A quarter-turn stud holds down the foam canopy of a small aircraft, and this part houses it. With the canopy's seat for the part as datum, the stud's 14.6 mm head has its underside 2 mm down, resting on a spring 14 mm across and 9 mm long that presses with 9 N; a grip 2.4 mm thick on the head has a nib that reaches 8.6 mm from the axis, 1 mm below the datum. The stud must go 1.2 mm deeper when pushed, turn exactly 90 degrees and stop at both ends. Its 4 mm shank and cross lugs, 11 by 2.8 mm, enter from above, and a 7 mm clip on the shank, its top 14.3 mm down, must keep it in with 1 mm of rise. Expect 6,000 a year, used outdoors.

Foam cannot guide a stud or bear a spring, so this part is a cup with a flange that spreads the load. It is moulded in ABS, which glues well to the canopy.

The flange is an oval of 24 by 38 mm and 2 mm thick. The cup has a 15.2 mm bore, which guides the head and clears the spring. Its floor lies 11 mm down, where the spring ends, and is 2.3 mm thick, so its underside stops the clip after 1 mm of rise.

A keyhole in the floor lets the lugs through: a 4.6 mm round with a slot of 11.8 by 3.2 mm. The clip is wider than the slot and rests on its edges.

A quarter-round recess at the mouth, 8.9 mm in radius, gives the nib its 90 degrees, and the recess's end walls are the stops. It is deep enough for the 1.2 mm push. The cup tapers slightly, so the core draws out and forms the keyhole too.

The model, in CadQuery:

```python
"""Latch bezel."""

import math

import cadquery as cq

DRAFT = 2  # degrees, on the flange's edge
BEZEL, BEZEL_T, BEZEL_EAR = (24, 32), 2, 3
CUP_D, CUP_DEPTH, CUP_WALL = 15.2, 11, 2.3
STUD_D = 4
HEAD_T = 2
GRIP_T = 2.4
NIB_R = 8.6
LUG_D, LUG_L, KEY_PLAY, STUD_PUSH = 2.8, 11, 0.4, 1.2  # the stud can be pushed this far past its seat
SPRING_L = 9
HEAD_Z = SPRING_L - CUP_DEPTH + 0.05
NIB_Z = HEAD_Z + HEAD_T / 2


def keyhole():
    return (
        cq.Sketch()
        .rect(LUG_L + 2 * KEY_PLAY, LUG_D + KEY_PLAY)
        .vertices()
        .fillet(0.5)
        .reset()
        .circle((STUD_D + KEY_PLAY) / 2 + 0.1)
        .clean()
    )


def bezel_outline():
    """An oval with an ear at each end."""
    x, y, ear = BEZEL[0] / 2, BEZEL[1] / 2, BEZEL_EAR
    return (
        cq.Workplane("XY")
        .moveTo(ear, -y)
        .threePointArc((x, 0), (ear, y))
        .threePointArc((0, y + ear), (-ear, y))
        .threePointArc((-x, 0), (-ear, -y))
        .threePointArc((0, -y - ear), (ear, -y))
        .close()
    )


def nib_quarter(z, grow=0):
    """The quarter in which the stud's nib runs."""
    r, edge = NIB_R + 0.3 + grow, GRIP_T / 2 + grow
    reach, mid = math.sqrt(r**2 - edge**2), r * math.sqrt(0.5)
    return (
        cq.Workplane("XY", origin=(0, 0, z))
        .moveTo(edge, -edge)
        .lineTo(edge, reach)
        .threePointArc((-mid, mid), (-reach, -edge))
        .close()
        .val()
    )


cup = cq.Solid.makeCone(
    CUP_D / 2 + CUP_WALL - 0.1,
    CUP_D / 2 + CUP_WALL + 0.1,
    CUP_DEPTH + CUP_WALL,
    pnt=cq.Vector(0, 0, -CUP_DEPTH - CUP_WALL),
)
bore = cq.Solid.makeCone(
    CUP_D / 2 - 0.1,
    CUP_D / 2 + 0.1,
    CUP_DEPTH + BEZEL_T,
    pnt=cq.Vector(0, 0, -CUP_DEPTH),
)
bezel = (
    bezel_outline()
    .extrude(BEZEL_T, taper=DRAFT)
    .union(cq.Workplane(obj=cup))
    .cut(cq.Workplane(obj=bore))
)
corners = [
    edge
    for edge in bezel.edges("%CIRCLE").vals()
    if edge.IsClosed() and -CUP_DEPTH - 0.1 < edge.Center().z < 0.1
]
bezel = bezel.newObject(corners).fillet(0.4)
bezel = bezel.cut(cq.Workplane("XY").placeSketch(keyhole()).extrude(-2 * CUP_DEPTH))

nib_bottom, nib_height = NIB_Z - STUD_PUSH, 3 * BEZEL_T
nib_run = cq.Solid.makeLoft(
    [
        nib_quarter(nib_bottom),
        nib_quarter(nib_bottom + nib_height, nib_height * math.tan(math.radians(0.6))),
    ],
    True,
)
result = bezel.cut(cq.Workplane(obj=nib_run))
```
